Two 7 × 7 mm power emitters, 7.6 mm between centres and 4 mm high, shine through the window of an underwater lamp, and a mirror must gather their side light into a wide beam. The board's face lies 9.2 mm behind the glass; directly behind the glass the housing has a rebate 44.4 × 27.4 mm and 1.2 mm deep, and below it a room 42.8 × 25.8 mm that narrows slightly. The board's live parts must not be touched, its two screw heads, 4 mm across and 1.6 mm high, stand 15.5 mm either side of the centre, and 6,000 mirrors are needed a year in a dry, warm space.

The mirror hangs from the top, so that it needn't rest on the board. Its 1.2 mm rim drops into the rebate, where the glass holds it down. The bowl is 7.7 mm deep, which leaves 1.5 mm above the board.

At the bottom, a 21 × 12.2 mm hole leaves 3.2 mm at the ends of the emitter pair and 2.6 mm along its sides, for air and tolerance. The bowl's foot is 24 mm long, so it passes between the screw heads. From there it opens to about 40 × 25 mm at the glass, in a curve that spreads the light.

PC-ABS is a good base for bright plating, and moulding puts the mirror face on a polished core. Only that face is chromed, so the back stays insulating. The temperature close to the emitters has still to be measured.

The part in CadQuery (millimetres):

```python
"""Reflector. z = 0 is the front of the 3 mm glass; the mirror reaches from the back of the glass towards -z, where the board lies."""

import math
import cadquery as cq

DRAFT = 1.0
LAMP_WINDOW = (43, 26, 12.5)
LAMP_FLOOR = -13
GLASS_T = 3
REFLECTOR_LIFT = 1.5
REFLECTOR_RIM = 1.2
LED_BOARD_T = 0.8


def tan(angle):
    return math.tan(math.radians(angle))


def rounded(w, h, r, z):
    return cq.Sketch().rect(w, h).vertices().fillet(r).moved(cq.Location(cq.Vector(0, 0, z)))


def pad(w, h, r, z0, z1, draft=DRAFT):
    """A rounded rectangle, w by h at z0, that narrows towards z1."""
    less = abs(z1 - z0) * tan(draft)
    sections = [rounded(w - 2 * k, h - 2 * k, max(r - k, 0.2), z) for z, k in ((z0, 0), (z1, less))]
    return cq.Workplane("XY").placeSketch(*sections).loft(ruled=True)


REFLECTOR_Z, REFLECTOR_THROAT, REFLECTOR_HOLE = (LAMP_FLOOR + LED_BOARD_T + REFLECTOR_LIFT, -GLASS_T), (24, 14.4, 5.2), (21, 12.2, 4.2)


def reflector_form(depth):
    (z0, z1), (w0, h0, r0), (w1, h1, r1) = REFLECTOR_Z, REFLECTOR_THROAT, LAMP_WINDOW
    sections = []
    for z, k in ((z0, 0), ((z0 + z1) / 2, 0.56), (z1, 1)):
        less = depth * (2.2 - k * k)
        sections.append(
            rounded(w0 + (w1 + 1 - w0) * k - 3 * less, h0 + (h1 + 1 - h0) * k - 2 * less, r0 + (r1 + 0.5 - r0) * k - less, z)
        )
    return cq.Workplane("XY").placeSketch(*sections).loft()


result = (
    reflector_form(0)
    .union(pad(LAMP_WINDOW[0] + 1.1, LAMP_WINDOW[1] + 1.1, LAMP_WINDOW[2] + 0.55, REFLECTOR_Z[1], REFLECTOR_Z[1] - REFLECTOR_RIM, draft=4))
    .cut(reflector_form(1))
    .cut(pad(*REFLECTOR_HOLE, REFLECTOR_Z[0], REFLECTOR_Z[0] + 2, draft=-DRAFT))
)
```
